- Ends the turn of a prosthetic hand's wrist: a pin in the turning hub runs against it from either side.
- Heights from the wrist face, radii from the wrist axis.
- It sits in a window of the collar, 9 mm wide, 4 mm high, corner radius 1.1, centred at height 20.5. The collar's wall runs from radius 20.5 to 26.5.
- The hub's pin is 1.5 mm thick at radius 16.6, and its end is at height 20.7.
- Below lies the spigot's rim, top at 20. Above is the hub's flange, underside at 22.6, which can sink by 0.5.
- It must come away outward together with the collar.
- A forced twist of 5 N m, with no help from friction. At least 340 degrees of turn must remain.
- 600 a year; sweat.

At radius 16.6, 5 N m becomes 300 N on a nose that has only 2.1 mm of height to live in. I make it 1.8 mm high, from 20.2 to 22.0, which stays clear of the rim and of the hub when that sinks.

The nose is 1.4 mm wide and leaves 350 degrees of turn. It stands on a root 6.6 mm wide that starts at radius 17.5, so the pin, which touches the nose 16.54 mm out along the key, pushes only 0.96 mm from the root: 300 x 0.96 / (1.8 x 1.4² / 6) = 490 MPa. 6061 aluminium would yield and 7075-T6 would come close to it, so the key is 42CrMo4, tempered before cutting.

The body is 0.04 mm over the window's size each way and is pressed in; nothing else has to hold it. It ends 0.7 mm outside the collar, with a 0.4 mm chamfer. I mill it nose upward, face it to length and nickel plate it.

The part in build123d (millimetres):

```python
"""Stop key."""

from build123d import *

TIGHT = 0.02  # interference of the press fit, on each side
LEAD_IN = 0.4
KEY_W = 9
KEY_H = 4
KEY_Z = 20.5
KEY_CORNER = 1.1
KEY_FROM = 20.7
KEY_TO = 27.2
KEY_NOSE_W, KEY_NOSE_H, KEY_NOSE_Z, KEY_NOSE_FROM, KEY_ROOT_W, KEY_ROOT_FROM = 1.4, 1.8, 21.1, 15.8, 6.6, 17.5  # it lies clear between spigot and hub, and comes away with the rear collar

with BuildPart() as key:
    with BuildSketch(Plane.YZ.offset(KEY_FROM)):
        with Locations((0, KEY_Z)):
            RectangleRounded(KEY_W + 2 * TIGHT, KEY_H + 2 * TIGHT, KEY_CORNER + TIGHT)
    extrude(amount=KEY_TO - KEY_FROM)
    chamfer(key.edges().group_by(Axis.X)[-1], LEAD_IN)
    for start, width in ((KEY_ROOT_FROM, KEY_ROOT_W), (KEY_NOSE_FROM, KEY_NOSE_W)):  # the nose that the hub's pin meets, on a wide root
        with BuildSketch(Plane.YZ.offset(start)):
            with Locations((0, KEY_NOSE_Z)):
                Rectangle(width, KEY_NOSE_H)
        extrude(amount=KEY_FROM - start)

result = key.part
```
